- Top shell of a palm-sized quadcopter. It guides a slide-in battery and carries the power switch. 100,000 a year.
- Datum: craft centre at ground level, x toward the tail, z up; mm.
- Sits on a 1 mm deck at z 21.3. Outline there: 73 x 27.2, with half-elliptical ends 15 long. Deck holes: 1.6, at x ±21.3, y ±11.
- Battery: 18.6 wide, top at z 34.0, enters from the tail. Its end forms the hull behind x 28.95. Its latch has a barb up to z 37.15 with its back at x 27.5, and a neck at z 36.1 behind that. Pressed, the barb drops 1.1.
- Battery plug ahead of x -26.5, top at z 26.4, must not lift.
- Switch board: 18 x 7 x 0.8, centred, underside at z 35.4, holes at x -5.5 and 2. Plunger at x 5.8, top at z 37.8, travel 0.2. Its two leads, 0.4 thick, run forward side by side under the roof at y 2.2, z 36.7, and down ahead of the battery.
- Warm air must escape upward.
- A hand presses on top with 25 N for a moment. Stay below z 45.

The shell is moulded in ABS with a 1.0 mm wall and drafted to leave a two-plate mould.

Four bosses take screws through the deck. Their inner faces stand 0.25 mm off the battery's sides, so they guide it too, and they are ramped toward the tail. Two roof ribs run 0.25 mm above the battery and are ramped at the tail end. A third rib at the nose ends 0.1 mm above the plug and keeps it down.

At the open tail a lip comes down to z 36.4. That catches the barb by 0.75 mm, less than the 1.1 mm it drops when pressed, and clears the neck by 0.3.

The button is a tongue cut from the top panel by a 0.4 mm slit. Its neck is 3 mm wide, and a post ends 0.05 mm above the plunger. No separate cap or spring is needed.

Three notches in the bevel on each side let the air out. Each has a slot through its floor that opens along the draw, so the vents need no side cores.

The model, in CadQuery:

```python
"""Canopy."""

import math
import cadquery as cq

WALL = 1.0
DRAFT = 0.6
CORE_DRAFT = 0.9
PLAY = 0.1
BAND_HIGH = 21.3
WAIST = (36.5, 36.5, 13.6, 15, 15, 0)
CANOPY_ROWS = [(BAND_HIGH, *WAIST), (25.5, 36.15, 36.35, 13.4, 15.3, 15, 4), (29.5, 35.4, 36, 12.95, 15.8, 15, 10), (33.2, 34, 34.9, 12.2, 16.4, 15, 17), (36.6, 32.2, 32.9, 11.2, 17, 15, 34)]
BEVEL_ROW = (40.2, 27.2, 25.5, 7.2, 11, 9, 52)
ROOF_LINE = [(-35, 39.6), (-10, 39.75), (14, 39.55), (35, 38.4)]
ROOF_HALF, ROOF_CROWN, HEIGHT = 15, 1.8, 40
TAIL_SEAM = 28.8
VENT_XS, VENT_LENGTH, VENT_Y, VENT_FLOOR = (2.5, 7.4, 12.3), 3.4, 8.6, 37.5
VENT_SLOT = (1, 1.2)
BUTTON_FRONT, BUTTON_BACK, BUTTON_ROOT, BUTTON_HALF, BUTTON_NECK = 4.9, 9.7, 11.6, 2.9, 1.5
BUTTON_RING, BUTTON_GROOVE = 3.2, (0.3, 0.12)
BUTTON_SLIT = 0.4
BUTTON_UNDER = 38.3
BUTTON_X = 5.8
BUTTON_GAP = 0.05
CANOPY_SCREWS, BOSS_RAMP = [(x, y) for x in (-21.3, 21.3) for y in (-11, 11)], (1.2, 0.7)
GUIDE_XS, GUIDE_Y, GUIDE_RAMP = (-21, 25), 5.4, (3, 1.5)  # ribs over the battery
BUTTON_CLIPS = [(-15, 2.2, 36.7), (-24, 2.2, 36.7)]
CATCH_UNDER = 36.4  # lip for the battery's latch
CLIP = (1.2, 3.2, 0.7)
SCREW = 1.4
SMALL_SCREW = 1
BOSS = 3
PILOT = 0.73
CELL = (48, 16, 9.5)
CELL_ROOM = 1.1
PACK_BOTTOM = BAND_HIGH + PLAY
PACK_FLOOR = PACK_BOTTOM + WALL
PACK_TOP = PACK_FLOOR + CELL[2] + CELL_ROOM + WALL
PACK_FRONT = -26.3
PACK_HALF = 9.3
PACK_PLAY = 0.25
PLUG_FACE = PACK_FRONT - 0.2
PLUG_TOP = 26.4
BOARD = 0.8
SWITCH_AT = (0, 0, 35.4)
SWITCH_SCREWS = [(-5.5, 0), (2, 0)]
SWITCH_HEIGHT = 1.6


def block(xs, ys, zs):
    """A box between two values on each axis."""
    centre = tuple(sum(span) / 2 for span in (xs, ys, zs))
    return cq.Workplane("XY", origin=centre).box(*(abs(b - a) for a, b in (xs, ys, zs)))


def rib(xs, ys, tip, root):
    """A drafted block, with these sizes at its tip."""
    grow = 2 * abs(root - tip) * math.tan(math.radians(DRAFT))
    length, width = abs(xs[1] - xs[0]), abs(ys[1] - ys[0])
    return (
        cq.Workplane("XY", origin=(sum(xs) / 2, sum(ys) / 2, tip))
        .rect(length, width)
        .workplane(offset=root - tip)
        .rect(length + grow, width + grow)
        .loft(ruled=True)
    )


def posts(places, d, tip, root, draft=DRAFT):
    """Drafted round posts or cored holes, d across at their tip."""
    wide = d / 2 + abs(root - tip) * math.tan(math.radians(draft))
    post = cq.Solid.makeCone(wide, d / 2, abs(root - tip), dir=cq.Vector(0, 0, math.copysign(1, tip - root)))
    return cq.Workplane("XY", origin=(0, 0, root)).pushPoints(places).eachpoint(lambda at: post.moved(at))


def pilots(body, places, mouth, bottom, d=SCREW):
    """Pilot holes for the screws, each with a lead-in."""
    way = cq.Vector(0, 0, math.copysign(1, bottom - mouth))
    lead = cq.Solid.makeCone(d / 2 + 0.05, PILOT * d / 2, 0.25, dir=way)
    leads = cq.Workplane("XY", origin=(0, 0, mouth)).pushPoints(places).eachpoint(lambda at: lead.moved(at))
    return body.cut(posts(places, PILOT * d, bottom, mouth, CORE_DRAFT)).cut(leads)


def clips(places, d, root):
    """Notched ribs, each of which pinches a lead that runs along x."""
    ribs = cq.Workplane("XY")
    for x, y, z in places:
        way = math.copysign(1, z - root)
        clip = rib((x - CLIP[0] / 2, x + CLIP[0] / 2), (y - CLIP[1] / 2, y + CLIP[1] / 2), z + way * CLIP[2], root)
        notch = block((x - CLIP[0], x + CLIP[0]), (y - d / 2, y + d / 2), (z - way * d / 2, z + way))
        ribs = ribs.union(clip.cut(notch))
    return ribs


def polar(radius, angle):
    return radius * math.cos(math.radians(angle)), radius * math.sin(math.radians(angle))


def shifted(places, by):
    return [(x + by[0], y + by[1]) for x, y in places]


def profile(points):
    return cq.Workplane("XZ").polyline(points).close()


def capsule(row, wall=0.0):
    """The hull's outline at one row, moved inward by wall."""
    level, *sizes, lean = row
    inward, down = polar(wall, lean)
    nose, tail, half, front, back = (size - inward for size in sizes)
    return (
        cq.Workplane("XY", origin=(0, 0, level - down))
        .moveTo(front - nose, half)
        .ellipseArc(front, half, 90, 270)
        .lineTo(tail - back, -half)
        .ellipseArc(back, half, -90, 90)
        .close()
        .val()
    )


def upper_hull(wall=0.0):
    """Canopy and battery end as one solid: sides, bevel and crowned top panel. With wall, the room inside."""
    sections = []
    for x, z in ROOF_LINE:
        edge = z - wall - ROOF_CROWN
        sections.append(
            cq.Workplane("YZ", origin=(x, 0, 0))
            .moveTo(-ROOF_HALF, edge)
            .threePointArc((0, z - wall), (ROOF_HALF, edge))
            .lineTo(ROOF_HALF, z + 5)
            .lineTo(-ROOF_HALF, z + 5)
            .close()
            .val()
        )
    sky = cq.Solid.makeLoft(sections)
    bevel = cq.Solid.makeLoft([capsule(row, wall) for row in (CANOPY_ROWS[-1], BEVEL_ROW)], True)
    sides = cq.Solid.makeLoft([capsule(row, wall) for row in CANOPY_ROWS])
    return cq.Workplane(obj=bevel).cut(sky).union(sides)


def vent_cuts():
    """Three notches in the bevel on each side, each open at its rear."""
    vents = cq.Workplane("XY")
    for x in VENT_XS:
        back = x + VENT_LENGTH / 2
        for side in (-1, 1):
            vents = vents.union(block((x - VENT_LENGTH / 2, back), (side * VENT_Y, side * ROOF_HALF), (VENT_FLOOR, 42)))
            vents = vents.union(block((back - VENT_SLOT[0], back), (side * VENT_Y, side * (VENT_Y + VENT_SLOT[1])), (VENT_FLOOR - WALL, VENT_FLOOR)))
    return vents


def behind(x, low, lean):
    """All that lies behind x and above low; its face leans back by lean degrees."""
    return profile([(x, low), (x + 22 * math.tan(math.radians(lean)), low + 22), (45, low + 22), (45, low)]).extrude(20, both=True)


def button_outline(grow):
    front, back, half, neck = BUTTON_FRONT - grow, BUTTON_BACK + grow, BUTTON_HALF + grow, BUTTON_NECK + grow
    side = [(BUTTON_ROOT, neck), (back, neck), (back, half), (front, half)]
    return side + [(x, -y) for x, y in reversed(side)]


switch_screws, switch_top = shifted(SWITCH_SCREWS, SWITCH_AT), SWITCH_AT[2] + BOARD
guide, face, (run, rise) = PACK_TOP + PACK_PLAY, PACK_HALF + PACK_PLAY, GUIDE_RAMP

inside = cq.Workplane("XY")
boss_height = HEIGHT - BAND_HIGH
for x, y in CANOPY_SCREWS:
    # The bosses guide the battery's sides, and are ramped toward the tail
    front, back, side = x - BOSS / 2, x + BOSS / 2, (1 if y > 0 else -1)
    plan = [(front, face), (back - BOSS_RAMP[0], face), (back, face + BOSS_RAMP[1]), (back, ROOF_HALF), (front, ROOF_HALF)]
    tip = cq.Wire.makePolygon([cq.Vector(u, side * v, BAND_HIGH) for u, v in plan[::side]], close=True)
    root = tip.offset2D(boss_height * math.tan(math.radians(DRAFT)), "intersection")[0]
    root = root.translate(cq.Vector(0, 0, boss_height))
    inside = inside.union(cq.Workplane(obj=cq.Solid.makeLoft([tip, root], True)))
for side in (-1, 1):
    inside = inside.union(rib(GUIDE_XS, (side * GUIDE_Y - WALL / 2, side * GUIDE_Y + WALL / 2), guide, HEIGHT))
    inside = inside.union(
        block((VENT_XS[0] - VENT_LENGTH / 2 - WALL, VENT_XS[-1] + VENT_LENGTH / 2 + WALL), (side * (VENT_Y - WALL), side * ROOF_HALF), (VENT_FLOOR - WALL, HEIGHT))
    )
ramp = profile([(GUIDE_XS[1] - run, guide), (GUIDE_XS[1] + run, guide), (GUIDE_XS[1] + run, guide + 2 * rise)])
inside = (
    inside.cut(ramp.extrude(GUIDE_Y + WALL, both=True))
    .union(posts(switch_screws, BOSS, switch_top, HEIGHT))
    .union(clips(BUTTON_CLIPS, 0.8, HEIGHT))
    .union(rib((-37, PLUG_FACE - 1), (-WALL / 2, WALL / 2), PLUG_TOP + PLAY, HEIGHT))  # keeps the battery plug in its pocket
    .union(block((TAIL_SEAM - WALL, TAIL_SEAM + 1), (-ROOF_HALF, ROOF_HALF), (CATCH_UNDER, HEIGHT)))
    .intersect(upper_hull(WALL / 2))
)

ring = (
    cq.Workplane("XY", origin=((BUTTON_FRONT + BUTTON_BACK) / 2, 0, BUTTON_UNDER))
    .circle(BUTTON_RING / 2)
    .circle(BUTTON_RING / 2 - BUTTON_GROOVE[0])
    .extrude(2)
    .cut(upper_hull(BUTTON_GROOVE[1]))
)

canopy = (
    upper_hull()
    .cut(upper_hull(WALL))
    .union(inside)
    .cut(behind(TAIL_SEAM + 0.1, BAND_HIGH - 1, -DRAFT))  # the tail is open for the battery
    .cut(vent_cuts())
)

# Power button: a tongue with a ring on it, round-ended slits and a post onto the switch
outer, inner = button_outline(BUTTON_SLIT), button_outline(0)[::-1]
slit_end, slit_y = BUTTON_ROOT + BUTTON_SLIT / 2, BUTTON_NECK + BUTTON_SLIT / 2
slits = (
    cq.Workplane("XY", origin=(0, 0, BUTTON_UNDER))
    .polyline(outer)
    .threePointArc((slit_end, -slit_y), inner[0])
    .polyline(inner[1:], includeCurrent=True)
    .threePointArc((slit_end, slit_y), outer[0])
    .close()
    .extrude(2)
)
canopy = (
    canopy.cut(ring)
    .cut(slits)
    .union(posts([(BUTTON_X, 0)], 1.2, switch_top + SWITCH_HEIGHT + BUTTON_GAP, BUTTON_UNDER + 0.7))
)
canopy = pilots(canopy, CANOPY_SCREWS, BAND_HIGH, BAND_HIGH + 5)
canopy = pilots(canopy, switch_screws, switch_top, switch_top + 2.7, SMALL_SCREW)

result = canopy
```
